Both lift cylinders of a manipulator swing on one cross shaft above its mast. This part carries the shaft's bearing in an upright steel plate.

- Bearing: a wrapped composite bush, 40 mm bore, 44 mm outside, 40 mm long, pressed in. Shaft 40 mm.
- Plate: 20 mm thick, structural steel, centred on the bush. Its nearest edge is 52 mm from the shaft's axis.
- Beside it: a 48 mm spacer on the shaft at each side, with 44.4 mm between their faces. They must not rub on the bush.
- Load: 22.6 kN square to the shaft, swinging slowly through a small angle.
- The bore must be round and square to the plate when finished.
- 30 a year, indoors, in oil mist.

The bush carries 22,600 / (40 × 40) = 14 MPa, so the job of the boss is to hold it round and pass the force into a 20 mm plate. I weld in a turned ring of S355, which joins well to the plate.

It is 44 mm long. The 40 mm bush then sits 2 mm inside each end, the spacers meet steel, and 0.4 mm of end play remains. The boss stands 12 mm out of the plate on both sides, which gives room for a fillet weld all round each side.

The outside is 70 mm, a wall of 13 mm round the bush. That leaves 17 mm of plate at the nearest edge. Welding will pull the bore, and a reamer would only follow it. So it is bored to 44 mm H7 afterwards, with the plate's face set square to the spindle, and that also squares it to the plate. The boss is turned, and drawn, with a bore of 42 mm, which leaves 1 mm a side for this: turned to the full 44 mm, it would leave nothing to bore. Chamfers of 0.8 mm, cut after boring, lead the bush in from either end. The boss is turned from thick tube, which saves drilling out the middle, and painted with the mast.

CAD program (FreeCAD, mm):

```python
"""Head boss."""

import FreeCAD as App
import Part
from FreeCAD import Vector

HEAD_BOSS_D = 70
HEAD_BOSS_L = 44
BIG_BUSH = (40, 44, 40)
BORE_LEFT = 1  # on each side: after welding it is bored to 44 H7, then chamfered by 0.8


def half(*points):
    """Half section of a round piece from (diameter, z); a third number chamfers that corner."""
    spots, line = [Vector(p[0] / 2, 0, p[1]) for p in points], []
    for k, (p, here) in enumerate(zip(points, spots)):
        if len(p) > 2:
            for b in (spots[k - 1], spots[(k + 1) % len(spots)]):
                line.append(here + (b - here).normalize() * p[2])
        else:
            line.append(here)
    return Part.Face(Part.makePolygon(line + [line[0]]))


bore = BIG_BUSH[1] - 2 * BORE_LEFT
profile = half((bore, 0), (HEAD_BOSS_D, 0, 1), (HEAD_BOSS_D, HEAD_BOSS_L, 1), (bore, HEAD_BOSS_L))

result = profile.revolve(Vector(0, 0, 0), Vector(0, 0, 1), 360)
Part.show(result)
```
